The upper body of a pocket camera drone, 300,000 a year. Datum in mm: x from the middle, y toward the tail, z up from the ground.
- Lower shell: rim at z 40.4 ahead of y -2.5, at 26.5 behind. Half width 23 at the nose (y -67), 28.7 at y -28, 28 at y -14, 19 at the step (y -2.5), 15 at the tail (y 50).
- Screws 1.7 x 5 from below, heads bearing at (±20, -48, 37), (±8.5, 29, 35), (±21.6, -25.45, 36.7); 3.8 sockets start 0.9 higher.
- The last pair are arm hinges: 9.9 knuckle, top at z 40.2, arm 30.5° ahead of sideways, 0.5 N lift and a 15 N landing, both upward, 75 mm out. Beside each, a leaf spring at x 16, ends 9.6 fore and aft, top z 38.4, must stay down.
- Visor 43 wide, z 37 to 45.2, 2.3 thick.
- Button: 9 mm disc at y -6.6, 3.8 tongue to y 1.4, fixed at z 43.3. Tail light at y 13, same level.
- Leads reach z 43.6; warm air must escape.

The shell has to close the body, hold two hinges down and weigh little. ABS, injection moulded with a wall of 0.95 mm, does that in flight; whether it also holds the hinges in a landing is still open. The stepped rim gives the tool its parting line.

The roof crowns near z 47, which clears the leads. All six bosses hang from it, taper to 3.6 mm and enter the 3.8 mm sockets, so they also locate the shells. Their pilots narrow from 1.42 mm at the mouth to 1.28 mm at the screw's tip, for a 1.7 mm thread.

Over each knuckle I put two arcs of a thrust ring, in line with the open arm, where lift tips the knuckle hardest. They leave 0.1 mm of play. A landing tips the knuckle 30 times as hard as lift: with its far edge as the pivot, the outer arc bears up to 15 x 79 / 9 = 130 N, and I have not shown that roof and screw stand that. Press 15 N up under a front rotor of the first closed bodies; if the roof whitens or cracks, ribs must tie the arcs to the boss. Two small keepers hold down each leaf spring.

A pad under the spine, at z 43.3, carries both button and light guide, and a 1.3 mm peg on it places the button. The slit round the button is 0.35 mm. Three vents on each rear shoulder let air out. The tail has a panel sunk by 0.3 mm. It is an undercut to the tool's upward pull, so the tool needs a slide there that draws aft.

The part in FreeCAD (millimetres):

```python
"""Top shell."""

import math
import FreeCAD as App
import Part
from FreeCAD import Vector

WALL = 0.9
SHELL = 0.95
DRAFT, SLIM, LEAD_IN = 1.0, 0.6, 0.3                    # usual and least draft; chamfer of pins and bores
LARGE_L = 5
TIP_ROOM = 2
LARGE_PILOT = 1.45
BOSS_D = 3.6
ROTOR_X, ROTOR_Y = 83, 68                               # each rotor from the middle
SWEEP = 30.5
FRONT_Z, REAR_Z = 42.2, 19.7                            # the arms' top faces
ARM_L, ARM_OFFSET = 74.5, 5.5                           # the hinge
NECK_TOP = -2
NECK_BOTTOM = -9
KNUCKLE_D = 9.9
END_PLAY = 0.1
NOTCH_DEPTH = 0.45
LEAF_T, LEAF_W, LEAF_R = 0.25, 5.5, 1
LEAF_BEND, LEAF_RISE, LEAF_FLAT = 45, 0.3, 7.8
PIN_D = 1.3
SEAM_Z, DECK_Z, STEP_Y = 40.4, 26.5, -2.5               # the top shell's rim: in front, behind, and its step
NOSE_Y, NOSE_R, TAIL_Y = -67, 95, 50
NOSE_BLEND, TAIL_BEVEL_Z = 0.8, 38.2                    # the rounded rim of the face; where the bevel of the tail's top edge runs out
SPINE_W, SPINE_SLOPE, SIDE_DRAFT = 10.4, 1.7, 2.5
BODY_PLAN = [(0, -69.6, NOSE_R), (31, -62.3), (31, -16.8), (18.6, STEP_Y), (17.1, 25, 200), (14.2, 49.4, 2)]
ROOF = [(-69, 22.2, 40, 43.5, 45.0, 48.3, 46.4), (-64, 23.7, 40, 44.2, 45.6, 48.4, 46.5), (-58, 25.3, 40, 44.9, 46.1, 47.7, 45.8),
        (-50, 26.9, 40, 45.5, 46.5, 46.9, 44.9), (-40, 28.1, 40, 45.9, 46.8, 46.4, 44.4), (-28, 28.7, 40, 45.9, 46.8, 46.3, 44.2),
        (-14, 27.9, 40, 45.7, 46.6, 46.0, 44.0), (0, 24.6, 39.5, 45.3, 46.2, 45.7, 43.6), (14, 21.0, 38.5, 44.8, 45.6, 45.5, 43.4),
        (30, 18.8, 37, 43.4, 44.2, 44.5, 42.6), (42, 17.6, 35, 41.4, 42.2, 42.5, 40.6), (52, 16.4, 32, 38.8, 39.6, 39.9, 37.8)]
BUTTON_Y = -6.6
BUTTON_D = 9
BUTTON_SLIT = 0.35
TONGUE_W, TONGUE_L = 3.8, 8
ANCHOR_L = 4.5
LIGHT_Y, LIGHT_W, LIGHT_PITCH, LIGHT_BARB = 13, 1.8, 3.2, 2.4                   # tail light
LIGHT_PAD = (7.5, 13)
LIGHT_PAD_Z = 43.3
GILL_X, GILL_Y, GILL_Z, GILL_L, GILL_PITCH = 13.8, 5, 42.2, 4.2, 7.5
PLATE, PLATE_AT, PLATE_DEPTH = (13, 4.2), 34, 0.3                               # sunk panel in the tail
NOSE_SCREW = (20, -48)
TAIL_SCREW = (8.5, 29)
NOSE_SEAT, TAIL_SEAT = 37, 35
EYE_HEIGHT = 41
VISOR = [(8.5, -2.2, 14), (16, -4.2, 6), (21.6, -3.0, 3.0), (21.6, 3.3, 2.9), (15.6, 4.4, 4.5), (9.6, 1.3, 8)]
VISOR_T = 2.3
VISOR_PLAY = 0.15
STOP_X = 5


def tan(degrees):
    return math.tan(math.radians(degrees))


def arm_place(sx, sy):
    """Where the arm of that corner lies: sx is -1 on the left, sy is -1 in front."""
    return App.Placement(Vector(sx * ROTOR_X, sy * ROTOR_Y, FRONT_Z if sy < 0 else REAR_Z),
                         App.Rotation(Vector(0, 0, 1), math.degrees(math.atan2(-sy * tan(SWEEP), -sx))))


def on_arm(sx, sy, x, y, z=0.0):
    return arm_place(sx, sy).multVec(Vector(x, y * sx * sy, z))


HINGE_X, HINGE_Y, _ = on_arm(1, 1, ARM_L, ARM_OFFSET)
LEAF_HEIGHT = (2 * LEAF_R + LEAF_T) * (1 - math.cos(math.radians(LEAF_BEND))) + LEAF_RISE * math.sin(math.radians(LEAF_BEND)) + LEAF_T
LEAF_HALF = (2 * LEAF_R + LEAF_T) * math.sin(math.radians(LEAF_BEND)) + LEAF_RISE * math.cos(math.radians(LEAF_BEND)) + LEAF_FLAT
LEAF_X = HINGE_X - KNUCKLE_D / 2 + NOTCH_DEPTH - LEAF_HEIGHT
ANCHOR_Y = BUTTON_Y + TONGUE_L + ANCHOR_L / 2
# Sketch planes: their normals are -y and +x
FRONT = App.Placement(Vector(0, 0, 0), App.Rotation(Vector(1, 0, 0), 90))
SIDE = App.Placement(Vector(0, 0, 0), App.Rotation(Vector(1, 1, 1), 120))


def contour(corners, inset=0.0):
    """A closed outline through corners (x, y) or (x, y, radius), moved inward by inset."""
    if sum(a[0] * b[1] - b[0] * a[1] for a, b in zip(corners, corners[1:] + corners[:1])) < 0:
        corners = corners[::-1]
    spots, runs = [Vector(c[0], c[1], 0) for c in corners], []
    for i, corner in enumerate(corners):
        u, v = (spots[i] - spots[i - 1]).normalize(), (spots[(i + 1) % len(spots)] - spots[i]).normalize()
        half = math.tan(math.atan2(u.cross(v).z, u.dot(v)) / 2)
        tip = spots[i] + (Vector(-u.y, u.x, 0) - u * half) * inset
        reach = max(corner[2] - math.copysign(1, half) * inset, 0.1) * abs(half) if len(corner) > 2 else 0
        start, end, cosine = tip - u * reach, tip + v * reach, 1 / math.hypot(1, half)
        middle = ((start + end) * 0.5 + tip * cosine) * (1 / (1 + cosine))
        runs.append((start, middle, end, reach))
    edges = []
    for (start, middle, end, reach), following in zip(runs, runs[1:] + runs[:1]):
        if reach:
            edges.append(Part.Arc(start, middle, end).toShape())
        edges.append(Part.LineSegment(end, following[0]).toShape())
    return Part.Wire(edges)


def prism(corners, z0, z1, draft=0.0, inset=0.0, at=App.Placement()):
    """The outline extruded from z0 to z1, narrowing on the way by the draft."""
    ends = [(z0, inset), (z1, inset + abs(z1 - z0) * tan(draft))]
    wires = [contour(corners, shrink).transformed((at * App.Placement(Vector(0, 0, z), App.Rotation())).toMatrix()) for z, shrink in ends]
    return Part.makeLoft(wires, True, True)


def peg(x, y, z0, z1, d, draft=SLIM):
    """A round post or hole of diameter d at z0, narrowing toward z1."""
    base, way, length = Vector(x, y, z0), Vector(0, 0, math.copysign(1, z1 - z0)), abs(z1 - z0)
    if draft:
        return Part.makeCone(d / 2, d / 2 - length * tan(draft), length, base, way)
    return Part.makeCylinder(d / 2, length, base, way)


def spigot(x, y, z0, z1, d, draft=0.0):
    """A post that ends in a lead-in chamfer."""
    start = z1 - math.copysign(LEAD_IN, z1 - z0)
    return peg(x, y, z0, start, d, draft).fuse(peg(x, y, start, z1, d - 2 * abs(start - z0) * tan(draft), 30))


def oblong(x0, x1, y0, y1, r=0.0):
    return [(x, y, r) if r else (x, y) for x, y in ((x0, y0), (x1, y0), (x1, y1), (x0, y1))]


def centred(w, h, r=0.0, x=0.0, y=0.0):
    return oblong(x - w / 2, x + w / 2, y - h / 2, y + h / 2, r)


def whole(half):
    """A symmetric outline from its right half."""
    return half + [(-c[0], *c[1:]) for c in half[::-1] if c[0]]


def pair(*solids):
    """Features of the right side, with their twins on the left."""
    return [*solids, *(s.mirror(Vector(0, 0, 0), Vector(1, 0, 0)) for s in solids)]


def even(rows, count):
    """Rows at even steps, on curves that pass through the given ones and never overshoot them."""
    steps = [math.hypot(b[0] - a[0], max(abs(v - u) for u, v in zip(a[1:], b[1:]))) for a, b in zip(rows, rows[1:])]
    rates = [[(v - u) / h for u, v in zip(a, b)] for a, b, h in zip(rows, rows[1:], steps)]
    slopes = [rates[0], *([2 * p * q / (p + q) if p * q > 0 else 0 for p, q in zip(a, b)] for a, b in zip(rates, rates[1:])), rates[-1]]
    out = []
    for i in range(count):
        s, k = i * sum(steps) / (count - 1), 0
        while k < len(steps) - 1 and s > steps[k]:
            s, k = s - steps[k], k + 1
        t, h = s / steps[k], steps[k]
        out.append([(1 + 2 * t) * (1 - t) ** 2 * a + t * (1 - t) ** 2 * h * p + t * t * (3 - 2 * t) * b + t * t * (t - 1) * h * q
                    for a, b, p, q in zip(rows[k], rows[k + 1], slopes[k], slopes[k + 1])])
    return out


def bezier(points):
    """An edge with these poles; two give a straight one."""
    if len(points) == 2:
        return Part.LineSegment(*points).toShape()
    curve = Part.BezierCurve()
    curve.setPoles(points)
    return curve.toShape()


def section(y, *curves):
    """A body section at y from Bezier curves (x, z): the first crosses the middle, the others are the right side's."""
    right = [[Vector(x, y, z) for x, z in curve] for curve in curves]
    left = [[Vector(-p.x, y, p.z) for p in curve[::-1]] for curve in right[:0:-1]]
    return Part.Wire([bezier(c) for c in (*right, [right[-1][-1], left[0][0]], *left)])


def screw_boss(x, y, seat, top):
    """The boss that enters a tower's socket and takes its screw."""
    return spigot(x, y, top, seat + WALL, BOSS_D + 2 * (top - seat - WALL) * tan(DRAFT), DRAFT)


def pilot(x, y, seat):
    """The pilot hole of a body screw whose head bears at seat."""
    return peg(x, y, seat, seat + LARGE_L + TIP_ROOM, LARGE_PILOT, DRAFT)


def hinge_levels(sy):
    """The knuckle's underside, its top and the seat of the hinge screw."""
    z = FRONT_Z if sy < 0 else REAR_Z
    return z + NECK_BOTTOM, z + NECK_TOP, z + NECK_BOTTOM + 3.5


def hinge_cap(sy, top):
    """Screw boss, two arcs of a thrust ring in line with the open arm, and the leaf's two keepers, on the shell above the knuckle."""
    low, high, seat = hinge_levels(sy)
    y = sy * HINGE_Y
    ring = peg(HINGE_X, y, high + END_PLAY, top, KNUCKLE_D - 0.7, -DRAFT).cut(peg(HINGE_X, y, high, top + 1, KNUCKLE_D - 2.7, DRAFT))
    ring = ring.rotated(Vector(HINGE_X, y, 0), Vector(0, 0, 1), sy * SWEEP + 90)
    gap = prism([(1, -0.6), (8, -8), (8, 8), (1, 0.6)], high, top + 1, DRAFT)
    places = [App.Placement(Vector(HINGE_X, y, 0), App.Rotation(Vector(0, 0, 1), sy * SWEEP + turn)) for turn in (-90, 90)]
    arcs = ring.cut([gap.transformed(place.toMatrix()) for place in places]).Solids
    keepers = [prism(centred(2.2, WALL, 0, LEAF_X - 0.4, y + e * (LEAF_HALF - 0.6)), low + LEAF_W - 0.1, top, -SLIM) for e in (-1, 1)]
    return [screw_boss(HINGE_X, y, seat, top), *arcs, *keepers]


def blend_nose(body):
    """The body with the rim of its face rounded."""
    face = [f for f in body.Faces if max(v.Y for v in f.Vertexes) < BODY_PLAN[1][1] - 1]
    edges = [e for f in face for e in f.Edges]
    rim = [e for e in edges if sum(e.isSame(other) for other in edges) == 1 and e.CenterOfMass.z > DECK_Z - 1]
    return body.makeFillet(NOSE_BLEND, rim)


def roof(inset):
    """The top shell's outer body, or the room so far inside it."""
    sections, floor = [], DECK_Z - 1.5 - inset
    for y, w, wide, spine, rim, first, second in even(ROOF, 21):
        edge, w, drop = SPINE_W + SPINE_SLOPE, w - inset * 1.03, inset * 1.04
        sections.append(section(y, [(-SPINE_W, spine - 0.15 - drop), (0, spine + 0.15 - drop), (SPINE_W, spine - 0.15 - drop)],
                                [(SPINE_W, spine - 0.15 - drop), (edge, rim - drop)],
                                [(edge, rim - drop), (edge + 0.55 * (w - edge), first - drop), (w - 0.15, second - 0.7 * drop), (w, wide)],
                                [(w, wide), (w + 0.3, floor)]))
    plan = [(x, y - 0.3 * inset * (y > 40), *r) for x, y, *r in BODY_PLAN]
    bevel = prism([(TAIL_Y + 9, TAIL_BEVEL_Z - 9), (TAIL_Y + 9, TAIL_BEVEL_Z + 9), (TAIL_Y - 9, TAIL_BEVEL_Z + 9)], -30, 30, inset=-inset, at=SIDE)
    body = Part.makeLoft(sections, True, False, False, 8)
    body = body.common(prism(whole(plan), SEAM_Z - 20, SEAM_Z + 12, SIDE_DRAFT, inset - 20 * tan(SIDE_DRAFT))).Solids[0]
    return (body if inset else blend_nose(body)).cut(bevel).Solids[0]


def below_seam():
    """All that lies under the top shell's stepped rim."""
    return prism([(-90, 0), (90, 0), (90, DECK_Z), (STEP_Y + 0.4, DECK_Z), (STEP_Y + 0.1, SEAM_Z), (-90, SEAM_Z)], -60, 60, at=SIDE)


def visor_opening():
    return prism(whole([(x, EYE_HEIGHT + z, r) for x, z, r in VISOR]), -NOSE_Y - 4.5, -NOSE_Y + 3, inset=-VISOR_PLAY, at=FRONT)


def fishbone():
    """The tail light's outline: a stripe with three barbs a side."""
    half = [(0, LIGHT_Y - 5.4)]
    for y in (LIGHT_Y + (k - 1) * LIGHT_PITCH for k in range(3)):
        half += [(LIGHT_W / 2, y - 1.3), (LIGHT_BARB, y + 0.1), (LIGHT_BARB, y + 1.2), (LIGHT_W / 2, y + 0.2)]
    return whole(half[:1] + half[2:] + [(LIGHT_W / 2, LIGHT_Y + 5)])


def gills():
    """Three vents on each rear shoulder."""
    return pair(*(prism(centred(10, GILL_L, 0.5, GILL_X + 5 - 0.2 * k, GILL_Y + k * GILL_PITCH), GILL_Z - 0.4 * k, 48, -3) for k in range(3)))


def key_outline(z, grow=0.0):
    """The power button seen from above: a disc on a tongue."""
    r, half, end = BUTTON_D / 2 + grow, TONGUE_W / 2 + grow, BUTTON_Y + TONGUE_L + grow / 4
    neck = BUTTON_Y + math.sqrt(r ** 2 - half ** 2)
    right, left = Vector(half, neck, z), Vector(-half, neck, z)
    disc = Part.Arc(left, Vector(0, BUTTON_Y - r, z), right).toShape()
    tongue = Part.makePolygon([right, Vector(half, end, z), Vector(-half, end, z), left])
    return Part.Face(Part.Wire([disc, *tongue.Edges]))


def tail_plate(out=3.0):
    """The sunk panel in the tail."""
    face = App.Placement(Vector(0, BODY_PLAN[-1][1] + (SEAM_Z - PLATE_AT) * tan(SIDE_DRAFT), PLATE_AT),
                         App.Rotation(Vector(0, 0, 1), 180) * App.Rotation(Vector(1, 0, 0), 90 - SIDE_DRAFT))
    return prism(centred(*PLATE, 0.5), -PLATE_DEPTH, out, -5, at=face)


top, stop_y = 50, NOSE_Y + VISOR_T + 0.2
screws = [(*NOSE_SCREW, NOSE_SEAT), (*TAIL_SCREW, TAIL_SEAT)]
shell = roof(0).cut([roof(SHELL), below_seam(), visor_opening()])

# Bosses, hinge caps, visor stops, and the pad for button and light guide
inside = pair(*hinge_cap(-1, top), *(screw_boss(*screw, top) for screw in screws),
              prism(oblong(STOP_X - 0.5, STOP_X + 0.5, stop_y, stop_y + 3), SEAM_Z + 0.3, top, -SLIM))
inside += [prism(oblong(-LIGHT_PAD[0] / 2, LIGHT_PAD[0] / 2, BUTTON_Y + TONGUE_L - 0.5, LIGHT_Y + LIGHT_PAD[1] / 2, 1), LIGHT_PAD_Z, top, -DRAFT),
           peg(0, ANCHOR_Y, LIGHT_PAD_Z - 1.2, top, PIN_D, 0)]
room = roof(SHELL / 2)
shell = shell.fuse([solid for feature in inside for solid in feature.common(room).Solids]).removeSplitter()
shell = shell.cut(pair(pilot(HINGE_X, -HINGE_Y, hinge_levels(-1)[2]), *(pilot(*s) for s in screws)))
shell = shell.cut([*gills(), tail_plate(), prism(fishbone(), LIGHT_PAD_Z - 0.5, top, inset=-0.1)])
shell = shell.cut(key_outline(LIGHT_PAD_Z - 0.5, BUTTON_SLIT).extrude(Vector(0, 0, 5)))

result = shell.removeSplitter()
Part.show(result)
```
